We need the sliding shaft that moves both eyepieces of a pair of binoculars. Positions are along the hinge axis from the wheel's bearing mid-plane, toward the eyes, in mm, at the reference setting.

- Travel: 1.5 inward, 7.5 outward, with a stop at each end.
- Nut from −6.2 to 5.8: four-start square thread, lead 8, bore 6.2, grooves 8.2.
- Fixed brass bush, bore 8.00, from 12.3 to 33. Its end face is the inward stop.
- Two plastic eyepiece arms: the first, 37 to 41, pivots on a 7.14 round hole; the second, 41 to 45, has a 5.04 square hole and keeps the shaft from turning.
- A spring presses both arms forward with 83 N. They must stay flat with 20 N on one eyepiece, 38.8 off the axis.
- An M3 screw at each end: a stop washer in front, a cap behind.
- 0.7 N·m at the stops.
- 100,000 a year; the middle is visible.

Flatness of the arms sets the largest diameter. On an 18 mm flange they tip at 83 × 9/(38.8 − 9) = 25 N, above the 20 N asked. Turning that from bar would waste about four fifths of the metal along the 8 mm shank, so at this volume the blank is cold-headed and then turned. Stainless 304 resists sweat, and a black finish suits the visible part.

The flange's front face is at 34.5, so it meets the bush after 1.5 mm. The front end is at −13.7, which puts the washer on the nut after 7.5 mm outward.

The shank is 7.96 mm, for 0.04 mm of play. A 5.9 mm neck between thread and shank gives the thread tool room to run out; at 0.7 N·m it sees 17 MPa in twist and, at the inward stop, 20 MPa in pull. Behind the flange comes a 6.9 mm pivot, then a 4.8 mm square. The shaft ends at 45.3, so the rear cap clears the arms by 0.3 mm. Both ends are tapped M3, 7 mm deep.

The part in build123d (millimetres):

```python
"""Focus shaft."""

from math import ceil, floor
from build123d import *

THREAD_PLAY = 0.05  # end play of the greased thread in its nut, taken off the male teeth
CUT = Mode.SUBTRACT
ARM_IN = 16
REAR_COLLAR = 35.5
SHAFT_D, LEAD, STARTS, FOCUS_IN, FOCUS_OUT = 8, 8, 4, 1.5, 7.5
NUT_LENGTH = 12
SHAFT_FIT = SHAFT_D - 0.04
SHAFT_ROOT = 6
SHAFT_NECK = 5.9
PIVOT_D = 7
SQUARE = 4.8
M3_DEPTH = 7
HUB_END = 15.8
WHEEL_MID = HUB_END - ARM_IN
NUT_FRONT = WHEEL_MID - NUT_LENGTH / 2
SHAFT_TIP, SHAFT_THREAD_END, SHAFT_SHANK = NUT_FRONT - FOCUS_OUT, 10, 14
BRIDGE_FRONT = REAR_COLLAR + FOCUS_IN
BRIDGE_T = 8
BRIDGE_MID, BRIDGE_REAR = BRIDGE_FRONT + BRIDGE_T / 2, BRIDGE_FRONT + BRIDGE_T
SHAFT_FLANGE, FLANGE_FRONT, END_PLAY = 18, BRIDGE_FRONT - 2.5, 0.3
SHAFT_END = BRIDGE_REAR + END_PLAY
SQUARE_FROM = BRIDGE_MID - 0.3


def turned(*outline):
    """A solid of revolution about Z from (diameter, z) corners; a third number rounds the corner."""
    with BuildPart() as part:
        with BuildSketch(Plane.XZ) as profile:
            Polygon(*[(d / 2, z) for d, z, *_ in outline], align=None)
            for d, z, r in [corner for corner in outline if len(corner) == 3]:
                fillet(profile.vertices().sort_by_distance((d / 2, z))[0], r)
        revolve(axis=Axis.Z)
    return part.part


def tube(bore, d, z0, z1):
    return turned((bore, z0), (d, z0), (d, z1), (bore, z1))


def helix_grooves(d0, d1, lead, starts, z0, z1, male):
    """The grooves of a right-hand square thread from z0 to z1; a male groove and a female tooth cross +X at z = 0."""
    pitch = lead / starts
    half, phase = (pitch / 4 + THREAD_PLAY / 2, 0) if male else (pitch / 4, pitch / 2)
    groove = Face(Wire.make_polygon([(d0 / 2, 0, -half), (d1 / 2, 0, -half), (d1 / 2, 0, half), (d0 / 2, 0, half)]))
    turn = Solid.sweep(groove, Edge.make_helix(lead, lead, d0 / 2), is_frenet=True)
    return [turn.moved(Pos(0, 0, phase + k * pitch)) for k in range(floor((z0 - lead - phase) / pitch), ceil((z1 - phase) / pitch) + 1)]


SHAFT_LEAD_IN = (SHAFT_FIT - 1, SHAFT_TIP), (SHAFT_FIT, SHAFT_TIP + 0.5)
PIVOT = (PIVOT_D - 0.7, SHAFT_END), (PIVOT_D - 0.1, SHAFT_END - 0.3), (PIVOT_D - 0.1, BRIDGE_FRONT), (SHAFT_FLANGE, BRIDGE_FRONT)

with BuildPart() as part:
    add(turned((0, SHAFT_TIP), *SHAFT_LEAD_IN, (SHAFT_FIT, SHAFT_THREAD_END), (0, SHAFT_THREAD_END)))
    for groove in helix_grooves(SHAFT_ROOT, SHAFT_D + 1, LEAD, STARTS, SHAFT_TIP, SHAFT_THREAD_END, male=True):
        add(groove, mode=CUT)
    add(turned((0, SHAFT_THREAD_END), (SHAFT_NECK, SHAFT_THREAD_END), (SHAFT_NECK, SHAFT_SHANK), (SHAFT_FIT, SHAFT_SHANK),
               (SHAFT_FIT, FLANGE_FRONT), (SHAFT_FLANGE, FLANGE_FRONT), *PIVOT[::-1], (0, SHAFT_END)))
    with BuildSketch(Plane.XY.offset(SQUARE_FROM)):
        Circle(PIVOT_D)
        Rectangle(SQUARE, SQUARE, mode=CUT)
    extrude(amount=BRIDGE_T, mode=CUT)
    for end, way in (SHAFT_TIP, 1), (SHAFT_END, -1):  # tapped M3
        add([tube(0, 3, end, end + way * M3_DEPTH), tube(0, 2.5, end, end + way * (M3_DEPTH + 1.5))], mode=CUT)

result = part.part
```
